This seal keeps rain and water jets out of the wiring compartment of an outdoor electrical case, between a removable sheet cover and the case's flat front flanges, at -40 to 60 °C. From the middle of the seam above this cover, where a second cover and its seal begin, the case is 400 mm wide and ends 248.5 mm below, with 18 mm corner radii; the compartment's opening is 358 mm wide, from 20 to 227 mm below. The flanges' outer edges are bends of 4 mm outside radius. Seen from the front, three notches 11 mm high, for a screwdriver, run from the opening into the side flanges: 8 mm deep at the left, 30.5 and 63.5 mm below the seam, and 4.5 mm deep at the right, 30.5 mm below. Ten nut collars, 8.5 mm across, hold the gap at 3.5 mm and stand at (±60, 10), (±189, 10), (±189, 123.5), (±186, 234) and (±60, 237) mm, measured sideways and down; 50,000 seals are needed a year.

With the gap fixed at 3.5 mm by the collars, thickness sets the squeeze. Soft closed-cell EPDM foam 5 mm thick is pressed by 1.5 mm, or 30%: enough to follow an uneven flange without bowing the cover between screws.

One closed frame avoids joints in the corners. Its outside lies 1 mm within the case's outline, so the foam stays behind the edge, and its inside follows the opening with 8 mm corner radii. The land is 20 mm wide or slightly more. Its outer 3 mm lie over the case's bends and are squeezed less, which leaves at least 17 mm under full squeeze, or 9 mm at the deeper notches. Ten 11 mm holes clear the collars by 1.25 mm all round, and at least 4.5 mm of foam remains on each side of every hole. Soft foam of this size can lie about 1 mm out once it is stuck down: with 9 mm holes, which clear the collars by only 0.25 mm, it could get under a stop and hold the cover off. The flat shape is cut from adhesive-backed sheet on a steel-rule die and stuck to the cover, so it comes away with it.

The model, in build123d:

```python
"""Lower gasket. The origin is the middle of the whole case, 66.5 mm above the middle of the seam; y points up, and the face stuck to the cover is z = 5."""

from build123d import *

MID_Z = 362
SEAM_Z = 295.5
SCREW_X = 189
SCREW_BOTTOM = 58.5
SEAM_TO_SCREW = 10
SEAM_SCREW_X = (-SCREW_X, -60, 60, SCREW_X)
LOWER_SCREWS = [(x, SEAM_Z - SEAM_TO_SCREW) for x in SEAM_SCREW_X] + [(s * x, z) for x, z in ((SCREW_X, 172), (186, 61.5), (60, SCREW_BOTTOM)) for s in (-1, 1)]
COLLAR_HOLE = 11  # 1.25 clear round the nut collars, as the foam can lie 1 out once it is stuck down
CASE_W = 400
CASE_H = 630
CASE_R = 18
FLANGE_LAND, OPENING_R = 10, 8  # the land runs from the screws to the openings, whose corners the gaskets round
OPENING_X = SCREW_X - FLANGE_LAND
LOWER_OPENING = (-OPENING_X, SCREW_BOTTOM + FLANGE_LAND, OPENING_X, SEAM_Z - SEAM_TO_SCREW - FLANGE_LAND)
GASKET_INSET = 1
FOAM_T = 5


def about(points, centre=(0, MID_Z)):
    return [(p[0] - centre[0], p[1] - centre[1]) for p in points]


def middle(box):
    return (box[0] + box[2]) / 2, (box[1] + box[3]) / 2


def extent(box):
    return box[2] - box[0], box[3] - box[1]


CUT = Mode.SUBTRACT
way = -1
opening = LOWER_OPENING
screws = LOWER_SCREWS

with BuildPart() as gasket:
    with BuildSketch():
        RectangleRounded(CASE_W - 2 * GASKET_INSET, CASE_H - 2 * GASKET_INSET, CASE_R - GASKET_INSET)
        with Locations(about([middle(opening)])):
            RectangleRounded(*extent(opening), OPENING_R, mode=CUT)
        with Locations(about(screws)):
            Circle(COLLAR_HOLE / 2, mode=CUT)
    extrude(amount=FOAM_T)
    split(bisect_by=Plane((0, SEAM_Z - MID_Z, 0), z_dir=(0, way, 0)))

result = gasket.part
```
